Background: a cabinet has two drawers on roller runners, each behind a white panelled front. Datum: the middle of the front's back face, x sideways, z up.

- Opening: 384 x 196 mm, centred on the datum; gaps of 4 mm at most. The face is flush with the frame, 16 mm ahead of the datum.
- Drawer sides: 16 thick, centred at x = ±171.25. Each is drawn up by two bolts, screwed 11 mm into 5 mm holes at z = -40 and 24, and located by an 8 mm dowel entering 10 mm at z = -8.
- Drawer bottom: 3 mm thick, 337.5 wide, underside at z = -73; it reaches 5.5 mm into the front.
- Knob: in the middle, on an M4 x 25 screw; its thread is 16 deep.
- A hard pull against the end stop reaches about 210 N.
- 6,000 a year.

A hard pull of 210 N goes from the knob through four bolts. The knob is 24 mm below the upper two and 40 mm above the lower two, so the upper ones take some 66 N each and the lower ones 39 N, which MDF holds well in its face. The front is one routed and painted board, 378 x 190 x 16 mm, with 3 mm gaps and its front edges rounded to 2 mm.

The sunk field is 246 x 58 mm and 5 deep, inside a 66 mm border. That keeps the bolt holes, 12 deep, under the full thickness; in the field they would come through. The knob sits in the field, where its screw passes 11 mm of board and enters 14 of the 16 mm of thread.

For the bottom there is a groove 3.5 wide and 6 deep. It stops 18 mm short of each edge, behind the ends of the drawer sides, so nothing shows when the drawer is open.

The model, in FreeCAD:

```python
"""Drawer front."""

import math

import FreeCAD as App
import Part
from FreeCAD import Vector

HANDS = -1, 1
BOARD = 16
LEFT_BAY = 384
DRAWER_BAY = 196
PLAY = 0.5  # across the drawer box
GAP = 3
BORDER = 66
EDGE_R = 2
FIELD_DEPTH = 5
FIELD_SLOPE = 30
FRONT_W = LEFT_BAY - 2 * GAP
FRONT_H = DRAWER_BAY - 2 * GAP
RUNNER_GAP = 12.5
RUNNER_Z = -88
RUNNER_UNDER = 3
GROOVE_Z = 12
GROOVE_W = 3.5
GROOVE_DEPTH = 6
BOX_INSIDE = LEFT_BAY - 2 * RUNNER_GAP - PLAY - 2 * BOARD
BOX_SIDE_X, BOX_Z = (BOX_INSIDE + BOARD) / 2, RUNNER_Z + RUNNER_UNDER
BOLT_PILOT = 5
BOLT_IN = 11
DOWEL_D = 8
DOWEL_IN = 10
BOX_CAMS, BOX_DOWELS = (45, 109), (77,)
CLEAR = 4.5


def bore(x, z, d, depth):
    return Part.makeCylinder(d / 2, depth, Vector(x, 0, z), Vector(0, -1, 0))


def bolt_holes(x, z):
    """The half of a cam joint that lies in a board's face."""
    pilots = [bore(x, z + step, BOLT_PILOT, BOLT_IN + 1) for step in BOX_CAMS]
    dowels = [bore(x, z + step, DOWEL_D, DOWEL_IN + 1) for step in BOX_DOWELS]
    return pilots + dowels


field_x = FRONT_W / 2 - BORDER
field_z = FRONT_H / 2 - BORDER
inset = FIELD_DEPTH * math.tan(math.radians(FIELD_SLOPE))
field = Part.makeWedge(
    -field_x, -BOARD, -field_z, -field_z + inset, -field_x + inset,
    field_x, -BOARD + FIELD_DEPTH, field_z, field_z - inset, field_x - inset,
)

# stopped groove for the bottom
end_x = BOX_INSIDE / 2 + GROOVE_DEPTH
groove_r = GROOVE_W / 2
mid_z = BOX_Z + GROOVE_Z + groove_r
low_left = Vector(-end_x, 0, mid_z - groove_r)
low_right = Vector(end_x, 0, mid_z - groove_r)
top_right = Vector(end_x, 0, mid_z + groove_r)
top_left = Vector(-end_x, 0, mid_z + groove_r)
outline = Part.Wire([
    Part.LineSegment(low_left, low_right).toShape(),
    Part.Arc(low_right, Vector(end_x + groove_r, 0, mid_z), top_right).toShape(),
    Part.LineSegment(top_right, top_left).toShape(),
    Part.Arc(top_left, Vector(-end_x - groove_r, 0, mid_z), low_left).toShape(),
])
groove = Part.Face(outline).extrude(Vector(0, -GROOVE_DEPTH, 0))

part = Part.makeBox(
    FRONT_W, BOARD, FRONT_H, Vector(-FRONT_W / 2, -BOARD, -FRONT_H / 2)
)
show_face = min(part.Faces, key=lambda face: face.CenterOfMass.y)
part = part.makeFillet(EDGE_R, show_face.Edges)
part = part.cut(field).cut(groove)
for hand in HANDS:
    for hole in bolt_holes(hand * BOX_SIDE_X, BOX_Z):
        part = part.cut(hole)

result = part.cut(bore(0, 0, CLEAR, BOARD))
Part.show(result)
```
